- The middle ring of a universal joint between a scrubber's brush motor and its brush, so that the brush lies flat while it turns.
- Datum: the joint's centre, on the vertical shaft axis.
- Inside: a steel boss, 38.1 mm in diameter, with two fixed 8 mm stainless pins on one level axis. They end 26.6 mm from the centre.
- Outside: a plastic hub with a bore of at least 54.6 mm. It swings on two 8 mm pins on the other level axis, square to the first; these pins are to be held by the ring and start 20 mm from the centre.
- At least 2 degrees of tilt each way on the inner axis.
- Torque 26 N m, peaks of 60 N m, at 180 rpm. Brush load up to 30 kg.
- Water and detergent drip on it; nobody will grease it.
- 4,000 a year.

Without grease, and wet, the ring has to be its own bearing. Phosphor bronze runs on stainless pins and doesn't rust. The shape is round, so it is turned, faced and bored from cored bar, which comes oversize with a cast skin, and four cross holes are drilled and reamed in a jig.

The outside is 54 mm, which clears the hub. The bore is 38.9 mm and the height 16 mm. With 0.4 mm of room round the boss, the ring's edge meets it at 2.7 degrees; that is also the stop.

Two holes are 8.1 mm and run on the boss's pins. The other two are 7.97 mm and grip the hub's pins. At 60 N m each inner pin presses with 60 / (2 x 0.023) = 1,300 N on 8 x 7.15 mm of bronze, or 23 MPa. At rated torque it is 10 MPa.

The part in FreeCAD (millimetres):

```python
"""Gimbal ring. Rocks on the boss until its edge meets it, and carries the drive hub on two pins across."""

import math
import FreeCAD as App
import Part
from FreeCAD import Vector


def polar(r, angle):
    return Vector(r * math.cos(math.radians(angle)), r * math.sin(math.radians(angle)), 0)


def tube(outside, bore, z0, z1):
    base = Vector(0, 0, z0)
    return Part.makeCylinder(outside / 2, z1 - z0, base).cut(Part.makeCylinder(bore / 2, z1 - z0, base))


def hole(at, along, d, depth):
    """A drilled hole."""
    return Part.makeCylinder(d / 2, depth + 2, at - along * 2, along)


GIMBAL_D = 53.975
GIMBAL_BORE = 38.9
GIMBAL_H = 16
GIMBAL_PRESS = 7.97
GIMBAL_RUN = 8.1
GIMBAL_HOLES = [hole(polar(GIMBAL_D / 2, 90 * k), polar(-1, 90 * k), GIMBAL_RUN if k % 2 else GIMBAL_PRESS, 10) for k in range(4)]

gimbal = tube(GIMBAL_D, GIMBAL_BORE, -GIMBAL_H / 2, GIMBAL_H / 2)
for bore in GIMBAL_HOLES:
    gimbal = gimbal.cut(bore)

result = gimbal
Part.show(result)
```
